Closes the underside of a robot's inner arm, where a belt drive hangs out. Datum: x along the arm from the column's axis, y across, depth measured down from the arm's flat underside, mm.
- Arm outline to match: 116 wide at x = −48, tapering to 76 at x = 215.
- The arm's root is screwed flat against an upright plate, whose face is at x = −48 and reaches 53 deep, behind this cover too.
- M3 threads in the arm: (10, ±48.5) and (135, ±38.5).
- Inside: a pulley of radius 20.5 at (44, 0), 16.8 deep; a pulley of radius 6.5 at (−13, 12), 17.8 deep.
- Below: the forearm sweeps past. Its top is 14 deep for x over 135, 22.5 at x = 90 and 30.6 at x = 40.
- A fixed shell of the same form, about 8 deep, starts at x = 176.4.
- It must drop off downward with the forearm stretched; the forearm's end begins at x = 178.
- No load but handling; wiped down.
- 80 a year.

The room is a wedge: the pulleys want nearly 18 mm of depth near the column, and the forearm allows less than 14 mm near the elbow. A curved floor follows both. It is about 22 mm deep at the root, 12 mm at x = 125 and 8 mm at the end. That leaves roughly 2 mm under the pulleys.

This curved shell with inner pillars would need a mould, which 80 a year does not repay. I print it in PA12 powder and paint it. Printing also needs no draft. The wall is 2.2 mm, and the lower edge is rounded by 6 mm.

Four pillars of 9.6 mm diameter stand against the arm at its threads. Each has a 3.4 mm hole and a 6.2 mm counterbore that leaves 3 mm under the screw's head, so the heads lie inside the form.

The shell ends at x = 176. It clears its neighbour by 0.4 mm and the stretched forearm by 2 mm, and comes off alone.

At the root, its end wall stands at x = −47.6, which leaves 0.4 mm to the face of the plate that carries the arm. With the wall flush with the arm's end, at x = −48, a print that comes out 0.3 mm long, with its paint, would jam there or hold the arm off its seat.

The model, in FreeCAD:

```python
"""Link belly. x and y are the brief's; z points up, and the arm's flat underside lies at z = 138, so that a depth is 138 - z."""

import math
import FreeCAD as App
import Part
from FreeCAD import Vector

INNER_LINK = 215
CLEAR = {2: 2.4, 2.5: 2.9, 3: 3.4, 4: 4.5, 5: 5.5, 6: 6.6}
LID_WALL, LID_SEAT = 2.2, 3
FACE_Y = (-58, -48)
ROOT_GAP = 0.4  # to the plate that carries the arm, for a long print and its paint
ROOT_X = FACE_Y[1] + ROOT_GAP
ROOT_HALF = 58
ELBOW_R = 38
LINK_Z = 138
BELLY_CROWN = [(-52, 116.5), (20, 115.7), (65, 117), (125, 126.3), (190, 130), (257, 130.5)]
BELLY_END = 176
LINK_BOSSES = [(10, 48.5), (10, -48.5), (135, 38.5), (135, -38.5)]


def posts(points, radius, z0, z1):
    return [Part.makeCylinder(radius, z1 - z0, Vector(x, y, z0)) for x, y in points]


def normals(circles):
    """Where a taut band leaves each circle (x, y, r) for the next, as the angle of its outward normal."""
    pairs = zip(circles, circles[1:] + circles[:1])
    return [math.atan2(b[1] - a[1], b[0] - a[0]) - math.acos((a[2] - b[2]) / math.dist(a[:2], b[:2])) for a, b in pairs]


def around(circles, inset=0):
    """The face inside a band laid anticlockwise round circles."""
    leave = normals(circles)

    def spot(c, angle):
        return Vector(c[0] + (c[2] - inset) * math.cos(angle), c[1] + (c[2] - inset) * math.sin(angle), 0)

    edges = []
    for k, circle in enumerate(circles):
        sweep = (leave[k] - leave[k - 1]) % math.tau
        edges.append(Part.Arc(*(spot(circle, leave[k - 1] + sweep * t) for t in (0, 0.5, 1))).toShape())
        edges.append(Part.LineSegment(spot(circle, leave[k]), spot(circles[(k + 1) % len(circles)], leave[k])).toShape())
    return Part.Face(Part.Wire(edges))


def crowned(plan, crown, rim, edge, inset=0):
    """A solid over plan, from the flat rim down to a curved crown, with its edge rounded; with inset, the room inside it."""
    ridge = Part.BSplineCurve()
    ridge.interpolate([Vector(x, 0, z + inset) for x, z in crown])
    curve = Part.BSplineCurve()
    curve.approximate(Points=ridge.toShape().discretize(13), DegMin=1, DegMax=3, Continuity="C2", Tolerance=0.05)
    line = curve.toShape()
    top = Part.makeRuledSurface(line.translated(Vector(0, -200, 0)), line.translated(Vector(0, 200, 0)))

    body = plan(inset).extrude(Vector(0, 0, 60)).translated(Vector(0, 0, rim - 60))
    body = body.cut(top.extrude(Vector(0, 0, -100)))
    roof = max((f for f in body.Faces if not isinstance(f.Surface, (Part.Plane, Part.Cylinder))), key=lambda f: f.Area)
    return body.makeFillet(edge - inset, roof.Edges)


def lid(plan, crown, rim, edge, screws):
    """A printed shell with a counterbored pillar for each M3 screw; the pillars stand on the rim's plane."""
    outer = crowned(plan, crown, rim, edge)
    room = crowned(plan, crown, rim, edge, LID_WALL).cut(posts(screws, 4.8, rim - 50, rim))
    shell = outer.cut(room)
    shell = shell.cut(posts(screws, CLEAR[3] / 2, rim - 50, rim))
    return shell.cut(posts(screws, 6.2 / 2, rim - LID_SEAT - 50, rim - LID_SEAT))


def link_plan(inset=0):
    return around([(ROOT_X + 9, ROOT_HALF - 9, 9), (ROOT_X + 9, 9 - ROOT_HALF, 9), (INNER_LINK, 0, ELBOW_R)], inset)


x = (-99, BELLY_END)

shell = lid(link_plan, BELLY_CROWN, LINK_Z, 6, LINK_BOSSES)
result = shell.common(Part.makeBox(x[1] - x[0], 198, 100, Vector(x[0], -99, 100)))
Part.show(result)
```
